This part closes the end of a rectangular tube and joins it to a flat motor plate in a walking robot. Taking the tube's axis and the plate's face as datum, the tube is 37 x 27 mm inside with a 1.5 mm wall and stops 0.5 mm short of the plate; its two narrow sides each have 4.5 mm holes 6 mm from the plate, 8 mm above and below the axis, for M4 x 8 pan screws, while two M4 screws come through the plate at 12.5 mm either side of the axis and reach 9 mm past its face. The plate ends 7 mm below the axis. The joint passes a tilting moment of up to 11 N m, indoors and dry, and two are needed a year.

Thin tube cannot hold threads across its end, so the part is a solid block with threads in two directions. It is cut by laser from 12 mm 6061 with 0.5 mm to spare all round, as the cut edge slopes too much for a close fit. It is then milled to its outline, filed to slide in if the tube runs small, and drilled and tapped in a jig.

The outline is 36.8 x 26.8 mm with 2 mm corners, which leaves 0.1 mm a side in the tube. At 12 mm thick, the side threads lie in the middle of the edge and the plate's screws get their full 9 mm.

When the plate's top tilts toward the tube, the moment of 11 N m presses on the block's upper edge, 13.4 mm from the screw line, so each plate screw pulls 11,000 / 13.4 / 2 = 410 N. Tilted the other way, the plate bears at its own lower edge, only 7 mm from the screw line, and each screw pulls 11,000 / 7 / 2 = 786 N, against the 2,700 N that an M4 of class 4.8 bears. The side screws work at 16 mm spacing and see 11,000 / (2 × 16) = 344 N each in shear, about 44 MPa in an M4 core.

The side threads are 8 mm deep and pass 4 mm clear of the through threads. There is also a 13 mm hole in the middle.

The part in OpenSCAD (millimetres):

```openscad
/*
Stiffener end.

The origin is the block's middle, on the tube's axis. The plate's face lies at z = 6; x runs across the tube's width and y up.
*/

$fn = 96;

PITCH = [[3, 0.5], [4, 0.7], [5, 0.8], [6, 1], [8, 1.25]];
CORNER = 2;
TUBE_W = 40;
TUBE_H = 30;
TUBE_T = 1.5;
// the blocks in the tube's ends
END_T = 12;
END_PLAY = 0.1;
END_BORE = 13;
END_BOLT = 12.5;
END_SCREW = 8;
END_TAP = 8;
END_W = TUBE_W - 2 * (TUBE_T + END_PLAY);
END_H = TUBE_H - 2 * (TUBE_T + END_PLAY);
eps = 0.01;


// A blind reamed or tapped hole below z = 0, ending in the drill's point.
module drilled(d, depth, core, core_depth) {
    point = core / 2 / tan(59);
    rotate_extrude()
        polygon([
            [0, eps],
            [0, -core_depth - point],
            [core / 2, -core_depth],
            [core / 2, -depth],
            [d / 2, -depth],
            [d / 2, eps]
        ]);
}


module tapped(d, depth) {
    pitch = lookup(d, PITCH);
    drilled(d, depth, d - pitch, depth + 2 * pitch);
}


module block() {
    difference() {
        linear_extrude(END_T, center = true)
            offset(r = CORNER)
                square([END_W - 2 * CORNER, END_H - 2 * CORNER], center = true);
        cylinder(h = END_T + 2 * eps, d = END_BORE, center = true);
        for (x = [-END_BOLT, END_BOLT])
            translate([x, 0, 0])
                cylinder(h = END_T + 2 * eps, d = 4, center = true);
        for (x = [-1, 1], y = [-1, 1])
            translate([x * END_W / 2, y * END_SCREW, 0])
                rotate([0, x * 90, 0])
                    tapped(4, END_TAP);
    }
}

block();
```
